In this prosthetic foot the upper body's nose sits on a rubber bearing on the sole plate. Your part ties nose, bearing and plate together and has to keep them pressed while the nose rocks by up to 6°. When the heel lands, the nose tries to lift with about 580 N.

The path is a closed loop in a plane across the foot. Taking its middle as zero, the inside runs level at −16.8 mm under the plate, up the sides at 18.4 to 18.6 mm from the centre, inward from −2.4 mm, and across the nose at +14.4 mm, between 8.8 mm either side. The corners allow radii of 2.4, 10 and 8 mm, from the bottom up. The groove in the nose is 13.8 mm wide; a cover closes it 2.4 mm above the nose. The plate's waist has no groove. The ends can only be joined on the foot. Sweat and dirt reach it. 6,000 a year.

Webbing wraps these corners, bends freely as the nose rocks and does not wear a pin or hole. It is cut to length, shaped round a gauge, then drawn tight and welded on the foot, so each loop takes up the tolerances of the parts inside it.

At 13 mm wide it has 0.4 mm of play on each side of the groove; at 2 mm thick it stays below the cover. A tension of 700 N is 27 MPa in its 26 mm² section. Even one leg's pull then exceeds the 580 N that lifts the nose, and there are two legs.

The ends overlap by 30 mm under the plate. That is the longest flat stretch of the path, and there the doubled thickness does not have to fit in the groove.

The part in build123d (millimetres):

```python
"""Strap."""

from build123d import *

STRAP_W = 13
STRAP_T = 2
STRAP_CORNERS = [(18.4, -16.8, 2.4), (18.6, -2.4, 10), (8.8, 14.4, 8)]  # inside: y, height, radius; it lies in the waist of the plate, which has no groove
STRAP_LAP, LAP_GAP = 30, 0.04  # its ends are welded over each other under the plate
STRAP_LOOP = [*STRAP_CORNERS, *((-y, z, r) for y, z, r in STRAP_CORNERS[::-1])]
STRAP_UNDER = STRAP_CORNERS[0][1] - STRAP_T - LAP_GAP
STRAP_PATH = [(-STRAP_LAP / 2, STRAP_UNDER), (STRAP_LOOP[0][0], STRAP_UNDER, STRAP_LOOP[0][2]), *STRAP_LOOP[1:], (STRAP_LAP / 2, STRAP_LOOP[0][1])]
corners = STRAP_PATH
thickness = STRAP_T
width = STRAP_W
plane = Plane.YZ

ends = [Vector(a, b) for a, b, *_ in corners]
right = [(q - p).normalized().cross(Vector(0, 0, 1)) for p, q in zip(ends, ends[1:])]
mitres = [right[0], *((a + b) / (1 + a.dot(b)) for a, b in zip(right, right[1:])), right[-1]]
radii = [c[2] for c in corners[1:-1]]
outside = [p + m * thickness for p, m in zip(ends, mitres)]
with BuildPart() as part:
    with BuildSketch(plane):
        with BuildLine():
            FilletPolyline(ends, radius=radii)
            FilletPolyline(outside, radius=[r + thickness for r in radii])
            Line(ends[0], outside[0])
            Line(ends[-1], outside[-1])
        make_face()
    extrude(amount=width / 2, both=True)

result = part.part
```
